- Inside a drone's wing, takes the bolts of the pod or of a boom to the spar.
- Datum: leading edge and chord line. Chord 330 mm; section 13% thick with 2.5% camber; skins 0.9 mm.
- Spar: 31.75 mm square tube along the span, its centre 92 mm aft and 4 mm up.
- Bolts: two vertical M6 x 35 cap screws, 45 and 245 mm aft, set from above. Each goes through a spacer, 12 mm in diameter and 17 mm long, whose foot is 19 mm below the chord line. The bolt must reach 8 mm beyond that.
- Cables: a 24 mm way along the span, 145 mm aft and 6 mm up, with a branch downward there. The bundle in it is 14 mm thick, and its top is 11.3 mm up.
- Load: with one boom rotor at full thrust and its partner idle, 700 N on a bolt and 130 N m about the spar.
- 400 a year.

Bolts that are undone in the field would crush plywood, so this rib is aluminium, milled from flat bar.

The bolt fixes the levels. A 35 mm screw that reaches 8 mm past the spacer's foot has its head 8 mm above the chord line. The spacer's top is at 2 mm below. Between them stays a bridge 10 mm thick, in pockets 18 mm long that clear head and spacer.

The square hole is 0.15 mm larger than the spar all round, for adhesive, with relieved corners so that a round cutter can make it. A thickness of 16 mm gives about 1,660 mm² of bond beside the reliefs, and 130 N m then shears it at about 5 MPa.

The rib runs only from 25 to 265 mm aft, 20 mm past each bolt. A slot open below lets the cables pass and turn down, and a second one behind it saves weight. The first slot's roof is 14 mm up, so it narrows the 24 mm way by 4 mm from above; the bundle passes 2.7 mm below it. The roof stays that low for strength: 700 N on the rear bolt, 110 mm behind, bends the 14 mm of metal above the slot to about 145 MPa. With the roof at 18 mm it would be about 280 MPa, where 6061-T6 yields.

The part in FreeCAD (millimetres):

```python
"""Hard rib. Takes the two bolts of the pod or of a boom to the spar."""

import math
import FreeCAD as App
import Part
from FreeCAD import Vector

BOND = 0.15  # glue line
ROOT_CHORD = 330
WING_FOIL = (0.13, 0.025)  # thickness and camber over chord
TRAILING_EDGE, SKIN = 1.4, 0.9  # half the edge's thickness, and the skins' wall
SPAR_Y = 92
SPAR_Z = 4
SPAR_BOX = 31.75
HARD_RIB_T = 16
WING_BOLT_Y = (45, 245)
BOLT_SEAT_Z = 8
FOOT_SEAT_Z = -2
DUCT_Y = 145
DUCT_Z = 6


def holes(d, spots, z0, z1):
    """A pattern of holes along z."""
    return [Part.makeCylinder(d / 2, z1 - z0, Vector(x, y, z0)) for x, y in spots]


def block(xs, ys, zs, r=0):
    """A pad or pocket between these limits, its edges along x rounded by r."""
    box = Part.makeBox(xs[1] - xs[0], ys[1] - ys[0], zs[1] - zs[0], Vector(xs[0], ys[0], zs[0]))
    return box.makeFillet(r, [e for e in box.Edges if e.BoundBox.XLength > 1]) if r else box


def curve(points):
    spline = Part.BSplineCurve()
    spline.interpolate(Points=points, Parameters=[float(k) for k in range(len(points))])
    return spline.toShape()


def foil_point(t, chord, shape, inset=0):
    """(y, z) on a NACA four-digit section: t runs from -1 (lower trailing edge) round the nose to 1."""
    def at(t):
        u = t * t
        half = 5 * shape[0] * chord * (0.2969 * abs(t) - 0.126 * u - 0.3516 * u ** 2 + 0.2843 * u ** 3 - 0.1036 * u ** 4) + TRAILING_EDGE * u
        return Vector(chord * u, 4 * shape[1] * chord * u * (1 - u) + math.copysign(half, t), 0)
    along = at(t + 1e-4) - at(t - 1e-4)
    along.normalize()
    point = at(t) + Vector(along.y, -along.x, 0) * inset
    return min(point.x, chord - inset), point.y


def foil_wire(x, chord, shape=WING_FOIL, inset=0):
    """Section across x."""
    points = [Vector(x, y, z) for y, z in (foil_point(k / 14, chord, shape, inset) for k in range(-14, 15))]
    return Part.Wire([curve(points), Part.makeLine(points[-1], points[0])])


def rib_blank(thickness, start, end, chord=ROOT_CHORD, shape=WING_FOIL):
    """A rib across x that fills the skins between start and end."""
    blank = Part.Face(foil_wire(-thickness / 2, chord, shape, SKIN + BOND)).extrude(Vector(thickness, 0, 0))
    return blank.common(block((-20, 20), (start, end), (-50, 50)))


def cross_slot(ys, d, z):
    return block((-20, 20), ys, (z - d / 2, z + d / 2), d / 2 - 1)


def spar_hole():
    half = SPAR_BOX / 2 + BOND
    return block((-20, 20), (SPAR_Y - half, SPAR_Y + half), (SPAR_Z - half, SPAR_Z + half))


rib = rib_blank(HARD_RIB_T, start=WING_BOLT_Y[0] - 20, end=WING_BOLT_Y[1] + 20)
rib = rib.cut(spar_hole())
for k in (1, -1):
    z = SPAR_Z + k * (SPAR_BOX / 2 + BOND - 3)
    rib = rib.cut(block((-20, 20), (SPAR_Y - SPAR_BOX / 2 - 4, SPAR_Y + SPAR_BOX / 2 + 4), (z - 3, z + 3), 2.9))  # clears the spar's corners
for y in WING_BOLT_Y:
    rib = rib.cut(block((-20, 20), (y - 9, y + 9), (BOLT_SEAT_Z, 50), 3))
    rib = rib.cut(block((-20, 20), (y - 9, y + 9), (-50, FOOT_SEAT_Z), 3))
rib = rib.cut(block((-20, 20), (DUCT_Y - 18, DUCT_Y + 18), (-50, DUCT_Z + 8), 8))
rib = rib.cut(cross_slot((178, 222), 16, 6.5))
for hole in holes(6.6, [(0, y) for y in WING_BOLT_Y], -20, 20):
    rib = rib.cut(hole)

result = rib.removeSplitter()
Part.show(result)
```
